The front bumper of a driverless cart is a flat aluminium bar with a hollow rubber strip glued along its front. Both are cut off square, in one plane. This piece finishes the end.

- Bar: 8 mm thick, 24 mm high. An M3 thread, 10 mm deep, sits in the middle of its end.
- Strip: a D, 24 mm high and 15 mm deep, with a 2.5 mm wall all round and its flat back on the bar.
- It must cover the strip's open end, stay put without turning, and offer people no sharp edge.
- Nothing may stand out behind the bar's rear face, since the bumper slides back toward a wall.
- Knocks of about 90 N land on it.
- One design for the left and the right end; 400 a year.

At 400 a year an injection mould is hard to justify, so the cap is printed in PA12 powder, which is tough enough for knocks and needs no draft.

Its outline continues bar and strip as one D, 24 mm high and 23 mm deep, for 18 mm. The outer edges are rounded by 4 mm, except at the back, which stays flush with the bar. Being symmetrical in height, it fits either end.

The outer edges of the back face are rounded by 0.5 mm: fingers can reach them round the bumper's end, and left square they would miss the need for no sharp edge. Only the edge against the bar stays square. The bar's designer is asked to round its two long rear edges by 0.5 mm as well, or their corners would stand 0.2 mm proud of the cap's. The back stays flush; a larger radius would eat up the 1 mm wall between the screw head's pocket and the back.

A single screw would let it turn. So a D-shaped spigot, 8 mm long, enters the strip's hollow with 0.1 mm of play all round; a 0.3 mm chamfer helps it in. The M3 screw runs through a 3.4 mm hole in line with the bar's middle. Its head is sunk 10 mm deep, with 8 mm of nylon under it.

The part in CadQuery (millimetres):

```python
"""Bumper cap. Stands on the end of bar and strip, at z = 0. A spigot in the strip's hollow keeps it from turning."""

import cadquery as cq

BUMPER_BAR = (8, 24)
END_CAP, END_SPIGOT, END_SCREW = 18, 8, (3, 8, 8)  # black caps on the bar's ends
CLEAR = {3: 3.4, 4: 4.5, 5: 5.5, 6: 6.6, 8: 9, 10: 11}  # clearance holes
STRIP_H, STRIP_DEEP, STRIP_WALL = 24, 15, 2.5


def strip_section(plane, inset, back=0):
    """A D, round toward -x, with its back on x = back."""
    r = STRIP_H / 2 - inset
    x = STRIP_H / 2 - STRIP_DEEP
    return (
        cq.Workplane(plane)
        .moveTo(back - inset, -r)
        .lineTo(x, -r)
        .threePointArc((x - r, 0), (x, r))
        .lineTo(back - inset, r)
        .close()
    )


d, grip, _ = END_SCREW
cap = strip_section("XY", 0, BUMPER_BAR[0]).extrude(END_CAP)
cap = cap.faces(">Z").edges("not >X").fillet(4)
cap = cap.faces(">X").edges("not <Z").fillet(0.5)  # round the back face, except against the bar

spigot = strip_section("XY", STRIP_WALL + 0.1).extrude(-END_SPIGOT).faces("<Z").edges().chamfer(0.3)

result = (
    cap.union(spigot)
    .copyWorkplane(cq.Workplane("XY", origin=(BUMPER_BAR[0] / 2, 0, END_CAP)))
    .cboreHole(CLEAR[d], 2 * d, END_CAP - grip)
)
```
